- Closes the angle sensor on the outside of a leg exerciser's knee hinge. 1,500 a year.
- Datum: knee axis; height outward from the leg bar's axis; x toward the ankle, y downward.
- Base: rim at height 18.5, outline a 30 mm radius about the knee axis running tangentially into a 12 mm radius at x 34.
- Screw posts in the base: tops at height 40.5 at (±18, 14), and at 31.5 at (37, 0); 2.2 mm tapping screws.
- Inside: a turning arm reaching 24 mm from the axis up to height 26.5; a limit switch reaching as far, up to 28 with its screws; a 24 x 26 board centred at (0, 6), with wires looping up to 38.
- A cable guard with an 8.6 mm neck, made for an 8 mm hole, leaves at (31, 16), height 24.5, pointing 58 degrees from x toward y.
- Room outward: height 60.
- Knocks from bed rails, disinfectant wipes.

The cover is a thin closed cap with two levels, which suits injection moulding in ABS with a 2.5 mm wall.

The tall contents all lie near the knee axis, so only a round drum there rises to 43 mm. The tail over the third screw stays at 34 mm. Both roofs then rest directly on the base's posts, at 40.5 and 31.5 mm, and the screws clamp solid plastic. The drum's inside clears the wires by 2.5 mm.

The outline follows the base's rim, with walls leaning in by 1.5 degrees to leave the mould. The top edges are rounded by about 4 mm, and a 3 mm blend joins drum and tail, so bedding slides past and a cloth reaches everywhere.

The cable guard's notch is open to the rim. The guard is laid in first and the cover squeezes its neck, and the mould needs no slide for it. The base's rim is flat, though, so the notch stays open under the neck, 1.7 mm high at the middle and more at the corners, and a wet wipe can push disinfectant in. The base's designer is therefore asked for a tongue there, in line with the cover's wall, 2.5 mm thick and 4 mm high. It narrows from 8.4 mm at the rim to 8.1 mm at its top, as the notch does, with 0.1 mm of play at each side. It is hollowed to the notch's 4.1 mm radius, so that the neck is squeezed from below too and its rubber fills the 0.4 mm left at each side above the tongue. The cover isn't to be made until the base has it. Three 2.6 mm holes pass the screws.

The part in build123d (millimetres):

```python
"""Sensor cover."""

import math
from functools import cache
from build123d import *

SIDES = (-1, 1)  # upper, lower
RIB_DRAFT = 1
GUARD_NECK = 8
SENSOR_R, SENSOR_TAIL, SENSOR_TAIL_R, CASE_WALL = 30, 34, 12, 2.5
SENSOR_Z, SENSOR_TAIL_Z, SENSOR_TOP_Z, SENSOR_BLEND = 16, 34, 43, 3
SENSOR_SCREWS = [(-18, 14, SENSOR_TOP_Z), (18, 14, SENSOR_TOP_Z), (37, 0, SENSOR_TAIL_Z)]


def place(origin, z=(0, 0, 1), x=None):
    """A frame at origin with its z, and its x if that matters, along the given ways."""
    return Plane(origin, x_dir=x, z_dir=z).location if x else Plane(origin, z_dir=z).location


def polar(r, angle):
    return r * math.cos(math.radians(angle)), r * math.sin(math.radians(angle))


FLANK = math.degrees(math.acos((SENSOR_R - SENSOR_TAIL_R) / SENSOR_TAIL))
SENSOR_EXIT = place((*polar(SENSOR_R, FLANK), SENSOR_Z + CASE_WALL + 6), (*polar(1, FLANK), 0), (0, 0, 1)) * Pos(0, 18, 0)


def drafted(plan, z0, z1, angle):
    """The plan, laid at z0 and drawn to z1 with its sides leaning in."""
    with BuildPart() as prism:
        with BuildSketch(Plane(origin=(0, 0, z0))) as start:
            add(plan)
        extrude(start.sketch, amount=z1 - z0, dir=(0, 0, 1))
        sides = prism.faces().filter_by(lambda f: abs(f.normal_at().Z) < 0.01)
        draft(sides, Plane(origin=(0, 0, z0), z_dir=(0, 0, z1 - z0)), angle)
    return prism.part


def cone(at, z0, z1, d, angle=RIB_DRAFT):
    """A round body that is d across at its tip, z1, and widens toward its root, z0."""
    grow = abs(z1 - z0) * math.tan(math.radians(angle))
    return Solid.make_cone(d / 2 + grow, d / 2, abs(z1 - z0), Plane((*at, z0), z_dir=(0, 0, z1 - z0)))


def fillet_top(solid, radius):
    return solid.fillet(radius, solid.faces().sort_by(Axis.Z)[-1].edges())


SENSOR_SEAM = SENSOR_Z + CASE_WALL


def sensor_plan(inset=0):
    r, tail = SENSOR_R - inset, SENSOR_TAIL_R - inset
    end = lambda s: Vector(SENSOR_TAIL, 0) + polar(tail, s * FLANK)
    with BuildSketch() as plan:
        with BuildLine():
            ThreePointArc(polar(r, FLANK), (-r, 0), polar(r, -FLANK))
            ThreePointArc(end(1), (SENSOR_TAIL + tail, 0), end(-1))
            for s in SIDES:
                Line(polar(r, s * FLANK), end(s))
        make_face()
    return plan.sketch


@cache
def sensor_body(inset=0):
    """A low tail, and a drum over the rotor, the limit switch and the board."""
    with BuildPart() as body:
        add(fillet_top(drafted(sensor_plan(inset), SENSOR_SEAM, SENSOR_TAIL_Z - inset, 1.5), 3.5 - inset))
        add(fillet_top(cone((0, 0), SENSOR_SEAM, SENSOR_TOP_Z - inset, 2 * (SENSOR_R - inset) - 2.6, 1.5), 4 - inset))
        if not inset:
            fillet(body.edges().filter_by(GeomType.CIRCLE).filter_by(lambda e: abs(e.center().Z - SENSOR_TAIL_Z) < 0.01 and e.radius > SENSOR_TAIL_R), SENSOR_BLEND)
    return body.part


def sensor_notch(reach=6):
    """The cord guard's notch, open to the rim; the base needs a tongue to fill it under the neck."""
    with BuildPart() as notch:
        with BuildSketch(Plane(SENSOR_EXIT).offset(-5)):
            Circle(GUARD_NECK / 2 + 0.1)
            Polygon((0, GUARD_NECK / 2 + 0.1), (-8, GUARD_NECK / 2 + 0.4), (-8, -GUARD_NECK / 2 - 0.4), (0, -GUARD_NECK / 2 - 0.1), align=None)
        extrude(amount=reach)
    return notch.part


with BuildPart() as sensor_cover:
    add(sensor_body())
    add([sensor_body(CASE_WALL), sensor_notch()], mode=Mode.SUBTRACT)
    with Locations(*SENSOR_SCREWS):
        Cylinder(1.3, 2 * CASE_WALL, mode=Mode.SUBTRACT)

result = sensor_cover.part
```
